Design the swinging jaw of a small two-jaw gripper; 6,000 a year, left and right together, preferably one part for both.

Datum is the pivot axis, Z up along the jaw, X outward. The pivot is a 2 mm pin in a pressed-in acetal sleeve, 3.54 mm outside and 2.9 long. A second 2 mm pin, parallel to it at x=-7, moves from z=1.9 to z=-0.2 and swings the jaw from 15° out to 1.8° in. Both jaws share that pin inside a fork 3.4 mm wide, whose floor lies 4.2 mm below the pin and reaches out to x=-3.

The housing slot is 3.08 mm wide with its floor at z=-5.8. Above z=5.5 a bridge stands at x=-1. At parallel, stay inside x=5.5.

Fingers need M3 threads at z=12.2 and 20.8 and a 2 mm dowel at z=16.5, all at x=2.5. Loads at rest, one at a time: 40 N along Z, 0.4 N m sideways, 0.5 N m about the pivot.

An L-shape answers the two pins: a blade 5.8 x 3 mm going up and an arm going inward. The arm is thinned to 1.35 mm on one side. Turned half round, a second jaw laps it with 0.3 mm between them, so one part serves both sides.

The arm ends in an open slot, 2.08 mm wide, which slides onto the pin and drives both ways. At 15°, 0.5 N m is 69 N on one prong, 1.36 mm high: 6 x 69 x 1.39 / (1.35 x 1.36²) is about 230 MPa. Hardened 420 stainless carries that easily and resists wear.

At 6,000 a year the outline suits metal injection moulding. Threads and slot are cut soft; the sides are ground to 3 mm and the hub to 3.5 mm after hardening, for the running fit and the sleeve.

The heel is a 5.4 mm radius about the pivot, so it clears the floor by 0.4 mm as it swings. A ramp on the arm's step centres the jaw as it enters.

The model, in build123d:

```python
"""Jaw. The finished jaw; with stock a side and the threads' core size, its moulded blank."""

from math import radians, tan
from build123d import *

M3 = 3
PIN_D = 2
EDGE = 0.2  # broken edges
LEAD_IN = 0.3  # where pieces enter one another
RAMP = 30  # degrees, of the ramp on the arm's step
JAW_T, JAW_L, BLADE_W, HEEL_R = 3, 24.4, 5.8, 5.4
BLADE_X = HEEL_R - BLADE_W / 2
FINGER_DOWEL_Z, FINGER_PITCH = 16.5, 8.6  # finger face: two M3 and a 2 H8 hole
FINGER_THREADS = [(BLADE_X, FINGER_DOWEL_Z + side * FINGER_PITCH / 2) for side in (-1, 1)]
FINGER_THREAD_MOUTH, FINGER_DOWEL_MOUTH = 3.7, 2.4
ARM_L, ARM_H, ARM_T, ARM_STEP = 8.6, 4.8, 1.35, 4.2  # the arms lap side by side
ARM_LEAD_IN = 0.4  # on the arm's step: centres the jaw as it slides into the housing
HEEL_FLANK, ARM_ROOT_R, JAW_CORNER_R = 1.2, 1.5, 0.8
DRIVE_SLOT_X, DRIVE_SLOT_PLAY = 6.9, 0.08  # centre of the slot's round end; its play outlasts the hardening
SLEEVE_D = 3.5
RAMP_SLOPE = tan(radians(RAMP))
FROM_ABOVE = (Align.CENTER, Align.CENTER, Align.MAX)


def countersunk(d):
    """A 90 degree mouth, at the current locations."""
    Cone(0, d / 2, d / 2, align=FROM_ABOVE, mode=Mode.SUBTRACT)


face_stock = 0.0
hole_stock = 0.0
thread_d = M3

inner_x, half, edge = HEEL_R - BLADE_W, JAW_T / 2 + face_stock, EDGE + face_stock
lap_y, ramp = ARM_T - JAW_T / 2, ARM_LEAD_IN + face_stock
running_d = PIN_D + DRIVE_SLOT_PLAY - 2 * hole_stock
with BuildPart() as jaw:
    with BuildSketch(Plane.XZ) as outline:
        with BuildLine():
            Polyline((0, -HEEL_R), (-HEEL_FLANK, -HEEL_R), (-HEEL_FLANK, -ARM_H / 2), (-ARM_L, -ARM_H / 2), (-ARM_L, ARM_H / 2),
                     (inner_x, ARM_H / 2), (inner_x, JAW_L), (HEEL_R, JAW_L), (HEEL_R, 0))
            CenterArc((0, 0), HEEL_R, 270, 90)
        make_face()
        fillet(outline.vertices().sort_by_distance((inner_x, ARM_H / 2, 0))[0], ARM_ROOT_R)
        fillet([v for v in outline.vertices() if v.X < -ARM_STEP or abs(v.X + HEEL_FLANK) < 0.01], JAW_CORNER_R)
        chamfer(outline.vertices().group_by(Axis.Y)[-1], EDGE)
    extrude(amount=half, both=True)
    chamfer([e for f in jaw.faces().filter_by(Axis.Y) for e in f.edges()], edge)
    # Drive arm: thinned to lap the other jaw's, and slotted for the drive pin
    with BuildSketch():
        Polygon((-ARM_L, lap_y), (-ARM_STEP, lap_y), (-ARM_STEP, half - ramp), (ramp / RAMP_SLOPE - ARM_STEP, half), (-ARM_L, half), align=None)
    extrude(amount=ARM_H, both=True, mode=Mode.SUBTRACT)
    with BuildSketch(Plane.XZ):
        with Locations((-ARM_L, 0)):
            SlotCenterToCenter(2 * (ARM_L - DRIVE_SLOT_X), running_d)
            RegularPolygon(running_d / 2 + LEAD_IN, 4)
    extrude(amount=JAW_T, both=True, mode=Mode.SUBTRACT)
    # Seat of the pivot sleeve, and finger holes
    for places, d, mouth in (([(0, 0)], SLEEVE_D - 2 * hole_stock, SLEEVE_D + 2 * LEAD_IN),
                             (FINGER_THREADS, thread_d, FINGER_THREAD_MOUTH),
                             ([(BLADE_X, FINGER_DOWEL_Z)], PIN_D - 2 * hole_stock, FINGER_DOWEL_MOUTH)):
        with Locations(*[Plane((x, side * half, z), z_dir=(0, side, 0)) for x, z in places for side in (-1, 1)]):
            Hole(d / 2, JAW_T)
            countersunk(mouth + 2 * face_stock)

result = jaw.part
```
